This arm joins a camera drone's front right rotor to its body and folds back through 122°. Datum, in mm: x from the hinge axis toward the rotor; the hinge's lower face is at z 9.8.

- Hinge barrel: 7.0 square with 1.8 corners, z 9.8 to 16.6, then 7.0 round. A shim lies on the arm at z 18.
- Motor axis at x 106.4: base 16.6 across, three M2 holes on a 12.4 circle. Its 23 bell starts 5.1 above the base's face; the shaft ends 2.1 below.
- 2.6 N lift, 0.05 N m reaction. Hands force the folded arm against a stop 12 from the hinge. Open, its other side lies against the body's wall, which ends about 10 from the hinge.
- Wires in a 2.6 bundle, and thin leads, run from motor to hinge. Two 0.8 leads, from an antenna and a compass in the leg, come up 10.4 beyond the motor axis.
- A cover, 10.4 wide, closes the underside from x 7.5: at z 9.8 as far as x 15, at z 7.9 from x 18 to 81.9, and at z 2.4 from x 84.4, where it holds a lamp. It has screws at x 26 and 74, lips from x 20.6 to 79.4, with 1.2 gaps at x 35, 50, 65.
- A leg, 11.2 wide, starts 8.6 beyond the motor axis; its 1.2 plate shares the motor's screws.
- 30,000 yearly.

Lift bends the arm most at the hinge: 2.6 N × 106.4 mm = 0.28 N m. The arm is a PC-ABS moulding, a channel 13.1 mm wide at its open side and 12 mm deep with 1.2 mm walls, open below so that the wires can be laid in.

At the root it is only 8.2 mm high, between the hinge's faces. There the roof thickens to nearly 2 mm, and three lengthwise ribs lead the load into the square socket. The wall that meets the folded stop is thickened there to about 1.6 mm, and cross ribs stiffen the opposite wall. The arm still comes near yield when a hand forces it against that stop.

Five keys on each wall stand between the cover's lips and at their ends, so that arm and cover resist twist together.

The motor sits in a cup 26.4 mm across outside, which leaves about 0.3 mm round the bell. Slots under the motor and in the beam's top let air through. The pod's floor is recessed and notched for the leg and its plate.

CAD program (FreeCAD, mm):

```python
"""Front right arm."""

import FreeCAD as App
import Part
from FreeCAD import Vector
from math import atan2, cos, degrees, radians, sin, sqrt, tan

WALL = 1.3
DRAFT, SHUT_OFF = 1.0, 3.0  # edges along which the parting climbs lean more
CORNER, RIB_ROOT = 0.6, 0.3  # inside radii between walls, and at the roots of ribs and bosses
GATE_ROOM = 0.7  # left free over a gate's vestige
PILOT = 1.3
BOSS = 3.6
FRONT = dict(length=106.4, beam=(7.9, 19.9), root=(9.8, 18.0), top_step=(11.5, 21), low_step=(15, 18), screws=(26, 74))
ARM_HALF, ARM_EDGE = 6.7, 0.9
POD_R, POD_H, POD_FLOOR, POD_VENT = 13.2, 10.0, 2.2, 9.7
POD_BLEND, POD_EDGE = 5.0, 0.6
BEAM_END, BEAM_CHAMFER = 14.4, 1.4  # from the rotor's axis
BLISTER_Z, BLISTER = 2.4, (22, 24.5)  # lamp housing under the arm: its underside, and where it slopes up, from the rotor's axis
VENT_R, VENT_W, VENT_L = (20.3, 23.6, 26.9), 1.8, 6.4
COVER_T = 1.1
COVER_START = 7.5
KEYS = 5
KEY_W = 1.2
KEY_IN = 4.4
BARREL = 7.0
BARREL_CORNER = 1.8
BARREL_H = 6.8
SOCKET_R = 5.6
GRIP_AT = 11.0
GRIP_WALL = 4.8
LEG_IN = 8.6
LEG_HALF = 5.6
ANTENNA_HOLE = 10.4
ANTENNA_HOLE_D = 2.0
BASE_Z = POD_FLOOR + WALL
BASE_PCD = 12.4


def outline(points, z=0.0):
    """A closed wire at height z through corners (x, y) or (x, y, radius)."""
    corners = []
    for a, p, b in zip(points[-1:] + points, points, points[1:] + points[:1]):
        a, corner, b = [Vector(q[0], q[1], z) for q in (a, p, b)]
        radius = p[2] if len(p) > 2 else 0
        if radius > 0:
            u, v = (corner - a).normalize(), (b - corner).normalize()
            half = u.getAngle(v) / 2
            middle = corner + (v - u).normalize() * (radius / cos(half) - radius)
            setback = radius * tan(half)
            corners.append((corner - u * setback, middle, corner + v * setback))
        else:
            corners.append((corner,))
    edges = []
    for corner, following in zip(corners, corners[1:] + corners[:1]):
        if len(corner) == 3:
            edges.append(Part.Arc(*corner).toShape())
        edges.append(Part.LineSegment(corner[-1], following[0]).toShape())
    return Part.Wire(edges)


def oblong(x0, x1, y0, y1, radius=0):
    return [(x0, y0, radius), (x1, y0, radius), (x1, y1, radius), (x0, y1, radius)]


def inset(points, by):
    """The outline moved inward."""
    turn = 1 if sum(a[0] * b[1] - b[0] * a[1] for a, b in zip(points, points[1:] + points[:1])) > 0 else -1
    moved = []
    for a, p, b in zip(points[-1:] + points, points, points[1:] + points[:1]):
        a, corner, b = [Vector(q[0], q[1], 0) for q in (a, p, b)]
        u, v = (corner - a).normalize(), (b - corner).normalize()
        shift = Vector(-u.y - v.y, u.x + v.x, 0) * (turn * by / (1 + u.dot(v)))
        radius = max(p[2] - by * turn * (1 if u.cross(v).z > 0 else -1), 0.4) if len(p) > 2 and p[2] else 0
        moved.append((p[0] + shift.x, p[1] + shift.y, radius))
    return moved


def polar(radius, angle, centre=(0, 0)):
    return centre[0] + radius * cos(radians(angle)), centre[1] + radius * sin(radians(angle))


def lean(height, angle=DRAFT):
    return height * tan(radians(angle))


def prism(points, z0, z1, taper=DRAFT):
    """The outline at z0, extruded to z1 and narrowing on its way by the draft."""
    far = inset(points, lean(abs(z1 - z0), taper))
    return Part.makeLoft([outline(points, z0), outline(far, z1)], True, True)


def peg(at, d, z0, z1, taper=0.0):
    """A round boss or hole of diameter d at z0, narrowing toward z1 by the draft."""
    start, height = Vector(at[0], at[1], min(z0, z1)), abs(z1 - z0)
    if taper:
        wide, narrow = d / 2, d / 2 - lean(height, taper)
        low, high = (wide, narrow) if z1 > z0 else (narrow, wide)
        return Part.makeCone(low, high, height, start)
    return Part.makeCylinder(d / 2, height, start)


def turned(profile, at=(0, 0)):
    """The profile (radius, z) revolved about z."""
    face = Part.Face(outline(profile))
    face.rotate(Vector(0, 0, 0), Vector(1, 0, 0), 90)
    solid = face.revolve(Vector(0, 0, 0), Vector(0, 0, 1), 360)
    solid.translate(Vector(at[0], at[1], 0))
    return solid


def arc_slot(centre, radius, start, end, width, z, height):
    """A round-ended slot along an arc, extruded upward from z."""
    half = width / 2
    first, last = polar(radius, start, centre), polar(radius, end, centre)

    def arc(*points):
        return Part.Arc(*[Vector(p[0], p[1], z) for p in points]).toShape()

    middle = (start + end) / 2
    outer = [polar(radius + half, angle, centre) for angle in (start, middle, end)]
    inner = [polar(radius - half, angle, centre) for angle in (end, middle, start)]
    wire = Part.Wire([
        arc(*outer),
        arc(outer[-1], polar(half, end + 90, last), inner[0]),
        arc(*inner),
        arc(inner[-1], polar(half, start - 90, first), outer[0]),
    ])
    return Part.Face(wire).extrude(Vector(0, 0, height))


def inside_corners(solid, x, y, z):
    """The sharp inside edges that lie within these limits."""
    corners = []
    for edge in solid.Edges:
        if edge.Length < 1e-6:
            continue
        spots = edge.discretize(5)
        if not all(x[0] <= p.x <= x[1] and y[0] <= p.y <= y[1] and z[0] <= p.z <= z[1] for p in spots):
            continue
        faces = solid.ancestorsOfType(edge, Part.Face)
        if len(faces) != 2:
            continue
        p = spots[2]
        m, n = [face.normalAt(*face.Surface.parameter(p)) for face in faces]
        if m.cross(n).Length < 0.5:
            continue
        # at an inside edge, three of the four quarters around it are filled
        around = [p + (m * i + n * j) * 0.03 for i in (1, -1) for j in (1, -1)]
        if sum(solid.isInside(q, 1e-5, False) for q in around) == 3:
            corners.append(edge)
    return corners


def post(at, root, tip, d=BOSS, seam=0):
    """A screw boss, d across at its tip, with the seam of its round face at the angle seam."""
    boss = peg(at, d + 2 * lean(abs(tip - root), 0.6), root, tip, 0.6)
    boss.rotate(Vector(at[0], at[1], 0), Vector(0, 0, 1), seam)
    return boss


def pilot(at, mouth, floor, d=PILOT, taper=0.6):
    """The cored hole for a thread-forming screw, with its lead-in; d holds 2 below the mouth."""
    wide, narrow = d / 2 + lean(1.8, taper), d / 2 - lean(floor - mouth - 2, taper)
    return turned([(0, mouth - 0.1), (wide + 0.3, mouth - 0.1), (wide, mouth + 0.2), (narrow, floor), (0, floor)], at)


def underside(arm):
    """The stepped line of the arm's underside, from root to pod."""
    length, low, (u0, u1) = arm["length"], arm["beam"][0], arm["low_step"]
    return [(-10, arm["root"][0]), (u0, arm["root"][0]), (u1, low),
            (length - BLISTER[1], low), (length - BLISTER[0], BLISTER_Z), (length - 5, BLISTER_Z)]


def below(line):
    points = line + [(line[-1][0], -5), (line[0][0], -5), line[0]]
    return Part.Face(Part.makePolygon([Vector(x, -15, z) for x, z in points])).extrude(Vector(0, 30, 0))


def arm_plan(arm):
    return [(-ARM_HALF, -ARM_HALF, ARM_HALF - 0.1), (arm["length"], -ARM_HALF), (arm["length"], ARM_HALF), (-ARM_HALF, ARM_HALF, ARM_HALF - 0.1)]


def beam(arm, wall=0.0):
    length, top = arm["length"], arm["beam"][1] - wall
    front, back = arm["top_step"]
    skin = prism(inset(arm_plan(arm), wall), 0, top)
    skin = skin.makeFillet(CORNER if wall else ARM_EDGE, [e for e in skin.Edges if e.CenterOfMass.z > top - 0.01])
    rise = (back - front) / (2 * ARM_HALF)
    step = [(-12, -10), (front - 3.5 * rise + wall + 1.5, -10), (back + 3.5 * rise + wall + 1.5, 10), (-12, 10)]
    skin = skin.cut(prism(step, top + 0.2, arm["root"][1] - wall, 35))
    end, foot = BEAM_END + wall, top - BEAM_CHAMFER + wall / 2
    knee = end + lean(foot - POD_H, 3)
    skin = skin.cut(turned([(0, POD_H - wall), (end, POD_H - wall), (knee, foot), (knee + 2, foot + 2), (0, foot + 2)], (length, 0)))
    return skin.removeSplitter()


def pod_plan(arm, by, z):
    """The pod's outline at height z, moved inward."""
    length = arm["length"]
    r, half, blend, back = POD_R - by, ARM_HALF - by, POD_BLEND + by, length - BLISTER[0] + 2 + by
    across = ARM_HALF + POD_BLEND
    reach = sqrt((POD_R + POD_BLEND) ** 2 - across ** 2)
    angle = degrees(atan2(across, -reach))
    touch = polar(r, angle, (length, 0))
    middle = polar(blend, (angle - 270) / 2, (length - reach, across))

    def at(x, y):
        return Vector(x, y, z)

    return Part.Wire([
        Part.LineSegment(at(back, -half), at(length - reach, -half)).toShape(),
        Part.Arc(at(length - reach, -half), at(middle[0], -middle[1]), at(touch[0], -touch[1])).toShape(),
        Part.Arc(at(touch[0], -touch[1]), at(length + r, 0), at(*touch)).toShape(),
        Part.Arc(at(*touch), at(*middle), at(length - reach, half)).toShape(),
        Part.LineSegment(at(length - reach, half), at(back, half)).toShape(),
        Part.LineSegment(at(back, half), at(back, -half)).toShape(),
    ])


def pod_skin(arm, edge=POD_EDGE):
    """The motor's cup, blended into the beam."""
    skin = Part.makeLoft([pod_plan(arm, 0, 0), pod_plan(arm, lean(POD_H), POD_H)], True, True)
    rim = max([e for e in skin.Edges if e.CenterOfMass.z > POD_H - 0.01], key=lambda e: e.Length)
    return skin.makeFillet(edge, [rim])


def base_screws(axis=(0, 0)):
    return [polar(BASE_PCD / 2, angle, axis) for angle in (0, 120, 240)]


def barrel_square(gap=0.0, z=0.0):
    """The hinge's drive, drafted like its socket."""
    half = BARREL / 2 + lean(BARREL_H, 0.55) + gap
    return prism(oblong(-half, half, -half, half, BARREL_CORNER), z, z + BARREL_H, 0.55)


def motor_cup(arm, edge=CORNER):
    """The room for the motor."""
    r, top = POD_R - 1.35, POD_H + 0.1
    return turned([(0, top), (r, top), (r - lean(top - BASE_Z, SHUT_OFF), BASE_Z, edge), (0, BASE_Z)], (arm["length"], 0))


def wire_notch(arm):
    """Opens the root round the hinge socket, for the wires."""
    low, top = arm["root"][0] - 0.5, arm["root"][1] - 2
    return prism([(6.6, 2.8), (6.6, 9), (-9, 9), (-9, -9), (-3.4, -9), (-1.8, -0.1)], low, top, SHUT_OFF)


def key_places(arm):
    first, last = arm["screws"][0] - 6, arm["screws"][1] + 6
    return [first + (last - first) * k / (KEYS - 1) for k in range(KEYS)]


def arm_moulding(arm):
    length, (root_low, root_top), (low, top), motor = arm["length"], arm["root"], arm["beam"], (arm["length"], 0)
    socket, under_skin = BARREL / 2 + 0.04, beam(arm, 0.6)
    moulding = beam(arm).fuse(pod_skin(arm)).removeSplitter()
    moulding = moulding.cut(below(underside(arm)).cut(peg(motor, 2 * POD_R, 0, POD_H, DRAFT))).removeSplitter()
    # Wire channel, motor cup and hinge socket
    recess = [(0, -0.1), (POD_R - 1.3, -0.1), (POD_R - 1.3 - lean(POD_FLOOR + 0.1), POD_FLOOR, CORNER), (0, POD_FLOOR)]
    channel = beam(arm, 1.2).cut(peg(motor, 2 * (POD_R - 1.8), -1, 30, -0.6))
    moulding = moulding.cut([channel, motor_cup(arm), turned(recess, motor), wire_notch(arm)]).removeSplitter()
    # The seams of the socket and of the first screw boss lie inside the middle rib
    moulding = moulding.fuse(post((0, 0), root_top - 0.5, root_low, 2 * SOCKET_R, seam=-7)).removeSplitter()
    # A thicker roof and three ribs lead the lift into the socket. Cross ribs back the wall that meets the body when the arm is open; the other wall meets the folded arm's stop, is thicker, and grips the wires against a rib
    roof = prism(oblong(socket + 0.5, 15, -5.8, 5.8), top, root_top - 1.95, 0.55).common(under_skin)
    moulding = moulding.fuse(roof).removeSplitter()
    ribs = [(1.55, GRIP_AT + 1), (-0.7, arm["screws"][0] - 0.6), (-2.95, arm["top_step"][0] + 10)]
    ribs = [oblong(socket + 0.6, end, v - 0.7, v + 0.7) for v, end in ribs] + [oblong(GRIP_AT - 0.65, GRIP_AT + 0.65, -5.8, 1.6), oblong(1, 5.6, -5.8, -socket + 0.2)]
    ribs += [[(6.6, 5.8), (8.6, GRIP_WALL), (14.6, GRIP_WALL), (14.6, 5.8)]]
    cover_start = COVER_START - GATE_ROOM
    cover_room = Part.makeBox(60 - cover_start, 18, root_low + COVER_T + 0.1, Vector(cover_start, -9, 0))
    moulding = moulding.fuse([prism(rib, top, root_low, 0.55).common(under_skin).cut(cover_room) for rib in ribs]).removeSplitter()
    moulding = moulding.cut([barrel_square(0.03, root_low), peg((0, 0), 2 * socket - 0.04, root_low + BARREL_H, root_top + 1, -0.6)]).removeSplitter()
    # Gussets where the beam meets the pod, and the keys that take the cover's shear
    for side in (1, -1):
        gusset = [(length - u, side * v) for u, v in ((20, 5.8), (17, 3.7), (10, 3.7), (10, 5.8))]
        gusset = prism(gusset, top, BLISTER_Z + 3.3, 0.55).common(under_skin)
        moulding = moulding.fuse(gusset.cut(peg(motor, 2 * (POD_R - 1.3), POD_H + 0.1, BASE_Z, SHUT_OFF))).removeSplitter()
        keys = [inset(oblong(u - KEY_W / 2, u + KEY_W / 2, side * KEY_IN, side * 5.8), -lean(top - low - COVER_T, 0.55)) for u in key_places(arm)]
        moulding = moulding.fuse([prism(key, top, low + COVER_T + 0.1, 0.55).common(under_skin) for key in keys]).removeSplitter()
    seat_top = low + 2.7
    moulding = moulding.fuse([post((u, 0), top - 0.6, seat_top, seam=202) for u in arm["screws"]]).removeSplitter()
    moulding = moulding.Solids[0]
    moulding = moulding.makeFillet(RIB_ROOT, inside_corners(moulding, x=(14.9, arm["screws"][1] + 3), y=(-4, 4), z=(root_top - 1.3, top)))
    holes = [pilot((u, 0), seat_top, top - 1.2) for u in arm["screws"]]
    holes += [peg(at, 2.2, 0, BASE_Z + 1) for at in base_screws(motor)] + [peg(motor, 6.6, 0, BASE_Z + 1)]
    moulding = moulding.cut(holes)
    # antenna hole and leg notch
    antenna_hole = peg((length + ANTENNA_HOLE, 0), ANTENNA_HOLE_D, 0, BASE_Z + 1)
    leg_notch = prism(oblong(length + LEG_IN, length + 15, -LEG_HALF - 0.1, LEG_HALF + 0.1), -0.1, POD_FLOOR)
    moulding = moulding.cut([antenna_hole, leg_notch])
    # Three cooling slots under the motor
    slots = [arc_slot(motor, POD_VENT, angle - 22, angle + 22, 2.0, POD_FLOOR, WALL) for angle in (60, 180, 300)]
    # Three more in the top of the beam
    for radius in VENT_R:
        sweep_angle = degrees(VENT_L / radius)
        slots.append(arc_slot(motor, radius, 180 - sweep_angle / 2, 180 + sweep_angle / 2, VENT_W, top - 1.25, 2))
    return moulding.cut(slots).removeSplitter()


part = arm_moulding(FRONT)

result = part.mirror(Vector(0, 0, 0), Vector(0, 1, 0))
Part.show(result)
```
